- The fixed core of a drone's outrunner motor: holds the windings and both bearings. Six per drone, 360 a year.
- Datum: top of the motor pod, z up the shaft.
- Pod: 38 mm centring hole; four M4 screws on a 50 mm circle, at 45 degrees to the direction of the phase leads, and two M3 at 25 mm from the axis, at 90 degrees to it, all from below through 3 mm.
- Stator: 40 mm bore, z 17.5 to 33.5; its coils hang down to z 13.5, between 32 and 44 mm from the axis; torque up to 9 N m.
- Lower bearing, 32 x 10 mm, z 4 to 14, its outer ring bonded in: locates the rotor both ways and takes 337 N upward.
- Upper bearing, 28 x 8 mm, z 30 to 38: must float, pushed up by an 80 N spring, 27.5 mm wide, that stands on the lower bearing's shim, and not creep round.
- Rotor: a 105 mm ring turns above z 17, its hub above z 42, but for a 16 mm nose that reaches down to the upper bearing at z 38.
- Three phase leads go down through a 14 mm seal, 37.5 mm from the axis.
- The windings heat it; rain gets in.

Two bearings on one shaft want seats in line, so both are bored from below in one chucking. It is 6061, turned and then milled, and aluminium also leads the windings' heat away.

The lower bearing pushes up through a 1 mm shim onto a shoulder at z 15. The spring stands on the same shim and takes 80 N off the 337 N, and the 257 N left on 143 mm² is only 1.8 MPa. A relief groove lets the shim lie flat, and a circlip groove below holds the bearing the other way. The upper seat leaves 0.4 mm above its bearing to float, and a groove for an O-ring stops the creep.

The stator is bonded to a 39.9 mm post. 9 N m over 16 mm of length asks about 0.22 MPa of the glue.

A 60 mm boss, 12 mm high, gives the screws their threads. Round it lies a well with a 3 mm floor for the leads and the coils' lower ends. Forty-eight gaps cut the outer band into cooling ribs, and four 2.5 mm holes drain the well between them.

CAD program (FreeCAD, mm):

```python
"""Stator carrier."""

import math
import FreeCAD as App
import Part
from FreeCAD import Vector

GLUE = 0.1
LEAD_IN = 0.8
DRAIN_D = 2.5
DRAINS = 4
MOTOR_PCD = 50
LEAD_X = 37.5
LEAD_D = 14
PILOT_D = 38
ESC_SCREW = 25
CARRIER_D, CARRIER_H, CARRIER_WELL, CARRIER_FLOOR, FINS, FIN_GAP, FIN_H, FIN_ROOT = 104, 16, 90, 3, 48, 3, 14, 48
BOSS_D, BOSS_H, STEP_D, POST_D, POST_H = 60, 12, 44, 40, 40
LOWER_BEARING = (32, 10, 18.5, 6)
UPPER_BEARING = (28, 8, 17.1, 4.8)
BEARING_Z = (4, 30)
BEARING_STEP = 25
FLOAT_GAP = 0.4
BEARING_SHIM = (32, 22, 1)
SHIM_RELIEF = (32.8, 1.2)  # a groove at the shoulder of the lower seat, so that the square-edged shim lies flat on it
CIRCLIP_GROOVE = (33.7, 1.3)
CREEP_GROOVE = (30.4, 2.1)
CREEP_Z = 34
STATOR_Z = (17.5, 33.5)
UP = Vector(0, 0, 1)


def polar(r, angle):
    return r * math.cos(math.radians(angle)), r * math.sin(math.radians(angle))


def circle_of(d, count, start=0):
    """Centres on a bolt circle."""
    return [polar(d / 2, start + 360 * k / count) for k in range(count)]


def rod(d, start, way, length):
    return Part.makeCylinder(d / 2, length, Vector(*start), way)


def both(half):
    return -half, half


def turned(points):
    """Revolves a half section of (diameter, place along the axis)."""
    flat = [Vector(d / 2, 0, s) for d, s in points]
    return Part.Face(Part.makePolygon(flat + flat[:1])).revolve(Vector(0, 0, 0), UP, 360)


ESC_SCREWS = [(0, y) for y in both(ESC_SCREW)]
LOWER_SEAT = BEARING_Z[0] + LOWER_BEARING[1]
BEARING_TOP = BEARING_Z[1] + UPPER_BEARING[1]
SHOULDER_Z, LIP_Z = LOWER_SEAT + BEARING_SHIM[2], BEARING_TOP + FLOAT_GAP
CARRIER_OUTSIDE = [(PILOT_D - 1, -2), (PILOT_D, -1.5), (PILOT_D, 0), (CARRIER_D, 0), (CARRIER_D, CARRIER_H), (STEP_D, CARRIER_H), (STEP_D, STATOR_Z[0]), (POST_D - GLUE, STATOR_Z[0]), (POST_D - GLUE, POST_H - 1), (POST_D - 2, POST_H)]
SEAT_D, FLOAT_D, DRAIN_Z = LOWER_BEARING[0] + 0.02, UPPER_BEARING[0] + 0.01, CARRIER_FLOOR + 0.6
CARRIER_INSIDE = [(SEAT_D + 2 * LEAD_IN, -2), (SEAT_D, LEAD_IN - 2), (SEAT_D, SHOULDER_Z), (FLOAT_D + 1, SHOULDER_Z), (FLOAT_D, SHOULDER_Z + 0.5), (FLOAT_D, LIP_Z), (BEARING_STEP, LIP_Z), (BEARING_STEP, POST_H)]
CARRIER_GROOVES = [(CIRCLIP_GROOVE[0], BEARING_Z[0] - CIRCLIP_GROOVE[1], BEARING_Z[0]), (SHIM_RELIEF[0], SHOULDER_Z - SHIM_RELIEF[1], SHOULDER_Z),
                   (CREEP_GROOVE[0], CREEP_Z - CREEP_GROOVE[1] / 2, CREEP_Z + CREEP_GROOVE[1] / 2)]

carrier = turned(CARRIER_OUTSIDE + CARRIER_INSIDE[::-1])
for d, low, high in CARRIER_GROOVES:
    carrier = carrier.cut(rod(d, (0, 0, low), UP, high - low))
carrier = carrier.cut(turned([(STEP_D, BOSS_H), (BOSS_D, BOSS_H), (BOSS_D, CARRIER_FLOOR), (CARRIER_WELL, CARRIER_FLOOR), (CARRIER_WELL, CARRIER_H), (STEP_D, CARRIER_H)]))

# the gaps between the cooling ribs
r, z = FIN_GAP / 2, CARRIER_H - FIN_H
a, b = Vector(FIN_ROOT + r, -r, z), Vector(FIN_ROOT + r, r, z)
c, d = Vector(FIN_ROOT + 12, r, z), Vector(FIN_ROOT + 12, -r, z)
gap = Part.Face(Part.Wire([
    Part.Arc(a, Vector(FIN_ROOT, 0, z), b).toShape(),
    Part.LineSegment(b, c).toShape(),
    Part.LineSegment(c, d).toShape(),
    Part.LineSegment(d, a).toShape(),
])).extrude(Vector(0, 0, FIN_H))
carrier = carrier.cut([gap.rotated(Vector(0, 0, 0), UP, 360 * k / FINS) for k in range(FINS)])

holes = [rod(4, (x, y, 0), UP, BOSS_H) for x, y in circle_of(MOTOR_PCD, 4, 45)]
holes += [rod(3, (x, y, 0), UP, BOSS_H) for x, y in ESC_SCREWS]
holes.append(rod(LEAD_D, (LEAD_X, 0, 0), UP, CARRIER_FLOOR))
for x, y in circle_of(2 * FIN_ROOT + FIN_GAP, DRAINS, 45):  # the well drains between the ribs
    holes.append(rod(DRAIN_D, (x, y, DRAIN_Z), Vector(-x, -y, 0), 6))
carrier = carrier.cut(holes)

result = carrier.removeSplitter()
Part.show(result)
```
